One pump line has to split into three spray lines under the hub of a crop-spraying drone, at up to 1 litre a minute and 1.5 bar, with pesticide mixes inside and out. Below the hub plate, on its axis, a tie rod's end sticks down 9 mm and a tank's top lies 28 mm down; two M3 posts, 10 mm long, hang from the plate at (10, 10) and (−10, −10) mm. The lines use brass barbs with an M5 thread 4.5 mm long and an 8 mm hexagon; they leave level toward +x, −x, +y and −y, and the hexagons must start within 18 mm of the axis so that the hoses can bend. Sixty are needed a year.

For 60 a year, four crossing holes in a small block are simpler than any moulded fitting. Acetal machines cleanly, takes threads and suits the liquid, subject to a soak test with the mixes used.

The block is 30 × 30 × 12 mm, so the ports start 15 mm from the axis. Hung on the posts, it clears the tie rod by 1 mm and the tank by 6 mm, enough for the screws' heads.

Each port is drilled 4.2 mm, the tapping size for M5, a little past the centre. The four holes meet there, and no passage needs a plug. The threads are 7 mm deep, more than the barb's 4.5 mm.

The two 3.4 mm mounting holes lie on a diagonal, between the ports. That keeps nearly 6 mm of plastic between a screw and the nearest thread.

The model, in FreeCAD:

```python
"""Manifold. The origin is the block's centre, on the hub's axis and 16 mm below the underside of the plate; z points up."""

import FreeCAD as App
import Part
from FreeCAD import Vector

M3_CLEAR = 3.4
M5 = 5
MANIFOLD_W, MANIFOLD_H, MANIFOLD_R, MANIFOLD_BOLT, PORT_DEEP, WATERWAY = 30, 12, 3, 10, 7, 4.2
SIDES = (-1, 1)
ALONG_X = Vector(1, 0, 0)
ALONG_Y = Vector(0, 1, 0)
PORT = [axis * s for axis in (ALONG_X, ALONG_Y) for s in SIDES]
MANIFOLD_BOLTS = [(s * MANIFOLD_BOLT, s * MANIFOLD_BOLT) for s in SIDES]

block = Part.makeBox(MANIFOLD_W, MANIFOLD_W, MANIFOLD_H, Vector(-MANIFOLD_W / 2, -MANIFOLD_W / 2, -MANIFOLD_H / 2))
block = block.makeFillet(MANIFOLD_R, [e for e in block.Edges if abs(e.CenterOfMass.z) < 0.01])

for x, y in MANIFOLD_BOLTS:
    block = block.cut(Part.makeCylinder(M3_CLEAR / 2, MANIFOLD_H, Vector(x, y, -MANIFOLD_H / 2)))

for axis in (ALONG_X, ALONG_Y):
    block = block.cut(Part.makeCylinder(WATERWAY / 2, MANIFOLD_W, axis * (-MANIFOLD_W / 2), axis))

for out in PORT:
    block = block.cut(Part.makeCylinder(M5 / 2, PORT_DEEP, out * (MANIFOLD_W / 2 - PORT_DEEP), out))

result = block
Part.show(result)
```
